- Function: swivel a drone's rotor round a fixed tube, 180° each way, with the servo that drives it on board.
- Datum: tube axis, midway between the bearings; x along the tube, z toward the motor.
- Bearings: two, 30 × 37 × 4 mm, outer faces at x = -38 and 38.
- Motor mount: footprint 60 × 46 mm on a flat at z = 22, four M3 screws 50 × 34 mm apart. Its skirts reach down both sides to z = -3, from x = -19 to 19, and stand out to y = -25.3 and 25.3. Thrust is 26 N, through the tube's axis.
- Servo: case 28.5 mm wide, from x = -45 to -11, top at z = -32.25. Its shaft is parallel to x at z = -67.5. M2.5 threads in both sides at x = -34 and -22, z = -39.5.
- A belt pulls the servo toward the tube with 30 N. The servo must shift 1.5 mm each way to tension it.
- A motor plug, 20.5 × 16 × 8 mm, is tied underneath; three 2.5 mm leads run down one side.
- Nine a year, indoors.

Thrust passes through the tube's axis, so the bearings carry little besides its 26 N and the belt's 30 N, and the body can be light. It is sintered in PA12, which forms the servo's cheeks, the lead clip and the plug's pad in one go. Printed bores are not true enough for bearings, so both seats are bored afterwards, to 36.9 mm for a light press on the 37 mm rings.

Each seat ends at a shoulder 3 mm thick along the tube. Between the shoulders the bore opens to 41 mm, which leaves a 2.5 mm wall in the 46 mm body, thinning to 1.5 mm under the flat top. The top is flat at z = 22, with four holes for M3 inserts and a 28 mm square window.

Two cheeks, 3 mm thick, hold the servo's sides. Their screw holes are slots with 1.5 mm of travel each way, and the pocket ends 1.5 mm above the case, so the servo can move both ways before it is screwed fast.

Under the other end, a pad with a slot through it takes the plug's cable tie. A clip on the side holds the three leads as the carrier turns.

CAD program (FreeCAD, mm):

```python
"""Carrier. Turns about the tube on two bearings, with the motor above and its servo below.
The servo slides in slots, and is screwed fast while 30 N pull it down: 15 N in each span of the belt."""

import FreeCAD as App
import Part
from FreeCAD import Vector

SLIP = 0.3                                  # play at each end of the motor mount, and how far the tie's slot lies below the round body
M25_CLEAR = 2.7
INSERT_D, INSERT_LENGTH = 4, 5
MR60_WIDTH = 20.5
SERVO_WIDTH = 28.5
SERVO_LENGTH = 46.5
SERVO_NOSE = 11.25
SERVO_TAIL = SERVO_LENGTH - SERVO_NOSE
SERVO_HOLES_X = (4, 28)
SERVO_HOLES_Z = (-13, -25)
CHEEK = 3
# CARRIER_X, TILT_HORN_X, PHASE_PAD_X and CLIP_X count from a point on the tube's axis 61 mm from the part's origin, on the servo's side
CARRIER_X, CARRIER_LENGTH, CARRIER_D, CARRIER_TOP = 61, 76, 46, 22
CARRIER_BOSS_D, CARRIER_BOSS, CARRIER_ROOM, CARRIER_SHOULDER = 43, 3, 41, 35
CARRIER_WINDOW, CARRIER_LUG, CARRIER_CHEEK_Z = 28, 23, -45
TILT_BEARING = (30, 37, 4)                  # 6706: bore, outside, width
LEAD_IN = 0.4
CARRIER_SEAT = 36.9
TILT_CENTRES = 67.5
TAKE_UP = 1.5                               # each way, in the slots of the servo's screws
TILT_HORN_X = 14
PHASE_PAD_X, PHASE_PAD_Z, PHASE_PAD = 92, -27, 14   # the motor's plug is tied under the carrier: the pad's end, its face and its length
CLIP_X, CLIP, CLIP_THROAT = 87, (9, 3.2), 2.2          # holds the motor's leads to the carrier's side
SADDLE_LENGTH = 60
SADDLE_SCREWS = (50, 34)
SMALL_TIE = 2.5
X = Vector(1, 0, 0)
Z = Vector(0, 0, 1)


def rod(start, way, d, length):
    """A cylinder from a point along a direction."""
    return Part.makeCylinder(d / 2, length, Vector(*start), way)


def block(xs, ys, zs):
    """A box between two values of each of x, y and z."""
    size = [abs(b - a) for a, b in (xs, ys, zs)]
    return Part.makeBox(*size, Vector(min(xs), min(ys), min(zs)))


def both(size):
    """The two ends of a size that is centred on zero."""
    return -size / 2, size / 2


def corners(x_pitch, y_pitch):
    """Four points on a rectangle."""
    return [(x, y) for x in both(x_pitch) for y in both(y_pitch)]


def mouth(at, way, d, size=LEAD_IN):
    """A lead-in chamfer on a bore that starts at a point."""
    return Part.makeCone(d / 2 + size, d / 2, size, Vector(*at), way)


def slot(x, z, travel, d):
    """An upright slot through both cheeks, around a point in x and z."""
    r, h, y = d / 2, travel / 2, -CARRIER_D
    a, b = Vector(x - r, y, z - h), Vector(x - r, y, z + h)
    c, e = Vector(x + r, y, z + h), Vector(x + r, y, z - h)
    outline = Part.Wire([
        Part.LineSegment(a, b).toShape(),
        Part.Arc(b, Vector(x, y, z + h + r), c).toShape(),
        Part.LineSegment(c, e).toShape(),
        Part.Arc(e, Vector(x, y, z - h - r), a).toShape(),
    ])
    return Part.Face(outline).extrude(Vector(0, 2 * CARRIER_D, 0))


end = CARRIER_LENGTH / 2
body, lug = end - CARRIER_BOSS, (-end, CARRIER_LUG - end)
servo_seat = SERVO_TAIL - TILT_CENTRES + TAKE_UP
pad, clip = (PHASE_PAD_X - CARRIER_X - PHASE_PAD, PHASE_PAD_X - CARRIER_X), CLIP_X - CARRIER_X

carrier = rod((-body, 0, 0), X, CARRIER_D, 2 * body)
carrier = carrier.makeFillet(1.2, [e for e in carrier.Edges if isinstance(e.Curve, Part.Circle)])

cheeks = block(lug, both(SERVO_WIDTH + 2 * CHEEK), (CARRIER_CHEEK_Z, 0))
cheeks = cheeks.makeFillet(3, [e for e in cheeks.Edges
                               if abs(e.CenterOfMass.y) < 0.01 and e.CenterOfMass.z < CARRIER_CHEEK_Z + 0.01])

for piece in (
    rod((-end, 0, 0), X, CARRIER_BOSS_D, CARRIER_LENGTH),
    block(both(SADDLE_LENGTH), both(CARRIER_D), (0, CARRIER_TOP)),
    cheeks,
    block(pad, both(MR60_WIDTH), (PHASE_PAD_Z, 0)),
    block([clip + x for x in both(CLIP[0] + 4)], (-CARRIER_D / 2 - CLIP[1] - 2, 0), (-CHEEK, CHEEK)),
):
    carrier = carrier.fuse(piece).removeSplitter()

room = end - TILT_BEARING[2] - CHEEK
cuts = [
    block(lug, both(SERVO_WIDTH), (CARRIER_CHEEK_Z, servo_seat)),
    block(lug, both(SERVO_WIDTH - CHEEK), (servo_seat + CHEEK, -CARRIER_D / 2 - 1)),
    block([sum(pad) / 2 + x for x in both(SMALL_TIE + 1)], both(MR60_WIDTH), (PHASE_PAD_Z + 2, -CARRIER_D / 2 - SLIP)),
    block([clip + x for x in both(CLIP[0])], (-CARRIER_D / 2 - CLIP[1], -CARRIER_D / 2 - 0.2), (-CHEEK, CHEEK)),
    block((clip, end), (-CARRIER_D / 2 - CLIP_THROAT, -CARRIER_D / 2 - 0.2), (-CHEEK, CHEEK)),
    rod((-end, 0, 0), X, CARRIER_SHOULDER, CARRIER_LENGTH),
    rod((-room, 0, 0), X, CARRIER_ROOM, 2 * room),
    block(both(CARRIER_WINDOW), both(CARRIER_WINDOW), (0, CARRIER_D)),
    block(both(SADDLE_LENGTH + 2 * SLIP), both(CARRIER_D), (CARRIER_TOP, CARRIER_D)),
]
for side in (-1, 1):
    cuts.append(rod((side * end, 0, 0), X * -side, CARRIER_SEAT, TILT_BEARING[2]))
    cuts.append(mouth((side * end, 0, 0), X * -side, CARRIER_SEAT))
for x, y in corners(*SADDLE_SCREWS):
    cuts.append(rod((x, y, CARRIER_TOP), Z * -1, INSERT_D, INSERT_LENGTH + 1))
for z in SERVO_HOLES_Z:
    cuts.append(slot(TILT_HORN_X - z - CARRIER_X, SERVO_HOLES_X[1] - TILT_CENTRES, 2 * TAKE_UP, M25_CLEAR))
for piece in cuts:
    carrier = carrier.cut(piece)

result = carrier.removeSplitter()
Part.show(result)
```
